A 24 V solenoid coil needs a former for its wire. Measure along the axis from the inner face of the first yoke ring.

Requirements:
- It fills the 33 mm between two flat yoke rings, inside a steel shell with a 37.2 bore. The shell has a 50° gap on one side for the connections.
- The coil slides over a tube 20 across.
- It takes 2,930 turns of wire, 0.27 over the enamel, in even layers. The winding's outside is to stay near 36.2.
- The wire's start must get out without crossing the layers.
- Two connecting pins of 1.6 wire, parallel to the axis, stand 29 from it and 4.5 either side of the gap's middle. The bobbin holds them until the coil is encapsulated.
- Resin is then moulded round it, hot and under pressure, and must not get into the bore.
- 20,000 a year.

Wire room decides the walls. The barrel is 22.1 outside with a 20.1 bore, so its wall is 1 mm at mid-length. Flanges 1.2 thick leave 30.6 mm between them. That holds 113 turns a layer, and 26 layers give 2,938 turns in 7.02 of the 7.05 mm available below 36.2.

Glass-filled PA6 keeps such thin walls stiff under winding and moulding, and injection moulding forms the pin holder in the same shot. The bore opens by 0.6° from the middle toward both ends, so two cores can draw out. The flanges are 37 across, to slip inside the 37.2 shell.

One flange carries a tab 13 wide, which leaves through the shell's gap. Two 1.6 holes at 29 from the axis hold the pins, and a boss 1.8 deep under the tab lengthens them to 3 mm so that the pins stand straight. A groove 0.8 wide and 0.4 deep in the flange's inner face takes the wire's start clear of the layers.

The model, in CadQuery:

```python
"""Bobbin."""

from math import radians, tan
import cadquery as cq

DRAFT = 0.6
SIDES = (-1, 1)
COIL_BORE = 20.1
YOKE_L = 41
YOKE_T = 4
BOBBIN_L, BOBBIN_D, FLANGE_D, FLANGE_T, TAB_W, TAB_TOP, TAB_BOSS = YOKE_L - 2 * YOKE_T, 22.1, 37, 1.2, 13, 31.5, 1.8
LEAD_W = 0.8
START_Y = -2.5
START_DEEP = 0.4
PIN_D = 1.6
PIN_X = 29
PIN_Y = 4.5


flange = cq.Workplane("XY").circle(FLANGE_D / 2).extrude(FLANGE_T)
tab = cq.Workplane("XY").box(TAB_TOP, TAB_W, FLANGE_T, centered=(False, True, False))
boss = cq.Workplane("XY", origin=(PIN_X, 0, -TAB_BOSS)).box(
    2 * (TAB_TOP - PIN_X), TAB_W, TAB_BOSS, centered=(True, True, False)
)
start = cq.Workplane("XY", origin=(0, START_Y, FLANGE_T)).box(
    TAB_TOP, LEAD_W, 2 * START_DEEP, centered=(False, True, True)
)
tube = cq.Workplane("XY").circle(BOBBIN_D / 2).extrude(BOBBIN_L)
far_flange = flange.translate((0, 0, BOBBIN_L - FLANGE_T))

mouth = COIL_BORE + BOBBIN_L * tan(radians(DRAFT))
bore = (
    cq.Workplane("XZ")
    .polyline([(0, 0), (mouth / 2, 0), (COIL_BORE / 2, BOBBIN_L / 2), (mouth / 2, BOBBIN_L), (0, BOBBIN_L)])
    .close()
    .revolve(360, (0, 0, 0), (0, 1, 0))
)
pins = (
    cq.Workplane("XY", origin=(0, 0, -TAB_BOSS))
    .pushPoints([(PIN_X, s * PIN_Y) for s in SIDES])
    .circle(PIN_D / 2)
    .extrude(TAB_BOSS + FLANGE_T)
)

result = (
    flange.union(tab)
    .union(boss)
    .cut(start)
    .union(tube)
    .union(far_flange)
    .cut(bore)
    .cut(pins)
)
```
